- Design the wheel that a worm walks round to pan a ceiling camera head at 30°/s; the worm turns at 300 rpm.
- Worm: hardened steel, one start, right hand, module 0.8, 20° pressure angle, 10 mm pitch diameter. Its axis lies 29 mm from the wheel's axis, in the wheel's mid-plane, which is the datum. Below and above are meant with the head standing on its mounting face; on the ceiling it hangs the other way up.
- Post: 25 mm, with a 3 x 10 key standing 1.2 mm proud at the datum.
- A bearing's inner ring, 34.2 mm outside, bears at 9 mm below; a flag and nut clamp at 9 mm above.
- The wheel carries a hardened 3 x 10 stop pin, 5.8 mm below the datum, reaching a 23 mm radius. The turning head's lug that it meets stands outside a 21 mm radius and ends 4.5 mm below the datum.
- Torque: 2.4 N·m rated, 4.8 peak. Little play, for repeatable presets.

300 rpm down to 5 rpm asks for 60 teeth, and module 0.8 then gives a 48 mm pitch circle, which fits the 29 mm centre distance.

Phosphor bronze runs well on a hardened steel worm and takes the wear. The blank is turned, the gaps are gashed, and a hob of the worm's form, fed in radially, finishes them. Each tooth then wraps the worm and bears along a line instead of a point. The peak tooth force is 4.8 / 0.024 = 200 N. The rim is 8 mm wide, with a shallow throat.

Below the rim the hub is 39 mm, which clears the stop lug by 1.5 mm and grips the pin over 6.5 mm. The rim starts 4 mm from the mid-plane, 0.5 mm clear of the lug. A raised 33.5 mm face touches only the bearing's inner ring. The keyway is 1.4 mm deep, so the key drives on its sides: 384 N over 1.2 x 7 mm is 46 MPa.

CAD program (FreeCAD, mm):

```python
"""Pan wheel."""

import math
import FreeCAD as App
import Part
from FreeCAD import Vector

LEAD_IN = 0.4
MODULE = 0.8
WORM_D = 10
PRESSURE = 20
BACKLASH = 0.02  # play at the pitch circle, 2.9 arcminutes, set by moving the worm in
LEAD = math.pi * MODULE
HELIX = math.degrees(math.atan(MODULE / WORM_D))
PAN_TEETH = 60
WHEEL_W = 8
RIM = 1
GASH_STOCK, HOB_D = 0.4, WORM_D + 0.6  # gashing leaves the teeth so much thicker; the finishing hob is a little larger than the worm
DOWEL_FIT = 0.02
HUB_H = 9
KEY = (3, 10)
KEY_DEPTH = (1.8, 1.4)
STOP_PIN = (3, 10)
STOP_Z = -5.8
STOP_HOLE = STOP_PIN[0] - DOWEL_FIT
PAN_BEARING = (30, 42, 7)
PAN_WHEEL_BORE = 25
PAN_HUBS = (39, 33)
SLIP = 0.02
X = Vector(1, 0, 0)
Z = Vector(0, 0, 1)


def tan(degrees):
    return math.tan(math.radians(degrees))


def polar(d, degrees):
    return d / 2 * math.cos(math.radians(degrees)), d / 2 * math.sin(math.radians(degrees))


def turned(profile):
    """A solid of revolution about Z from (diameter, z) corners."""
    points = [Vector(d / 2, 0, z) for d, z in profile]
    return Part.Face(Part.makePolygon(points + points[:1])).revolve(Vector(), Z, 360)


def shoulder_d(bearing):
    """A shoulder that touches the inner ring only."""
    return bearing[0] + 3.5


def keyway(bore, z0, z1):
    return Part.makeBox(bore / 2 + KEY_DEPTH[1], KEY[0] + SLIP, z1 - z0, Vector(0, -(KEY[0] + SLIP) / 2, z0))


def wheel_profile(teeth, bore, hubs, bearing):
    tip, w, c = MODULE * teeth + 2 * RIM, WHEEL_W / 2, LEAD_IN
    outside = [(shoulder_d(bearing), -HUB_H), (shoulder_d(bearing), -HUB_H + 0.7), (hubs[0], -HUB_H + 0.7), (hubs[0], -w), (tip, -w), (tip, w), (hubs[1], w),
               (hubs[1], HUB_H - 0.3), (hubs[1] - 0.6, HUB_H)]
    return outside, [(bore + 2 * c, HUB_H), (bore, HUB_H - c), (bore, -HUB_H + c), (bore + 2 * c, -HUB_H)]


THROAT_R = WORM_D / 2 - MODULE  # about the worm's axis


def gap_flank(teeth, z, side):
    """Points of a flank, from root to rim, where gash or finishing hob cuts wider. In the plane at z each is a rack that rolls on the pitch circle."""
    pitch, hob, root, points = MODULE * teeth / 2, HOB_D / 2, 1.1 * MODULE, []
    advance, slope = hob * tan(HELIX), side * tan(PRESSURE)  # of the hob's thread: a radian, and along its flank
    for depth in (root - k * (root + RIM + 0.1) / 3 for k in range(4)):
        r = math.hypot(hob + depth, z)
        gash = z * tan(HELIX) + side * (LEAD / 2 - GASH_STOCK) / 2 - depth * slope, slope
        hobbed = advance * math.atan2(z, hob + depth) + side * (LEAD / 2 + BACKLASH) / 2 - (r - hob) * slope, advance * z / r ** 2 + slope * (hob + depth) / r
        along, lean = max(gash, hobbed, key=lambda rack: side * rack[0])
        contact = depth / lean  # where its normal meets the pitch point
        x, y = polar(2 * math.hypot(pitch - depth, contact), math.degrees(math.atan2(contact, pitch - depth) - (contact - along) / pitch))
        points.append(Vector(x, y, z))
    return points


def spline(points):
    curve = Part.BSplineCurve()
    curve.interpolate(points)
    return curve.toShape()


def tooth_gap(teeth):
    """The room between two teeth, on +X."""
    sections = []
    for z in (k * (WHEEL_W / 2 + 0.1) / 4 for k in range(-4, 5)):
        rise, fall = (gap_flank(teeth, z, side) for side in (-1, 1))
        chord = rise[0] - fall[0]
        bottom = (rise[0] + fall[0]) * 0.5 + Vector(chord.y, -chord.x, 0) * 0.25
        sections.append(Part.Wire([
            spline(rise),
            Part.LineSegment(rise[-1], fall[-1]).toShape(),
            spline(fall[::-1]),
            Part.Arc(fall[0], bottom, rise[0]).toShape(),
        ]))
    return Part.makeLoft(sections, True, False, False, 8)  # solid, not ruled, not closed, up to degree 8


def worm_wheel(teeth, bore, hubs, bearing):
    """Throated: each tooth wraps the worm and bears on it along a line 4.5 long, two teeth at a time: under 300 MPa at the peak torque."""
    gap = tooth_gap(teeth)
    wheel = turned(sum(wheel_profile(teeth, bore, hubs, bearing), []))
    wheel = wheel.cut(Part.makeTorus((MODULE * teeth + WORM_D) / 2, THROAT_R))
    wheel = wheel.rotated(Vector(), Z, 180 / teeth)  # the seam falls in a tooth gap
    wheel = wheel.cut(keyway(bore, -HUB_H, HUB_H))
    wheel = wheel.cut(Part.makeCylinder(STOP_HOLE / 2, (hubs[0] - bore) / 2 + 1, Vector(-hubs[0] / 2, 0, STOP_Z), X))
    return wheel.cut([gap.rotated(Vector(), Z, (k + 0.5) * 360 / teeth) for k in range(teeth)])


PAN_WHEEL = (PAN_TEETH, PAN_WHEEL_BORE, PAN_HUBS, PAN_BEARING)

result = worm_wheel(*PAN_WHEEL)
Part.show(result)
```
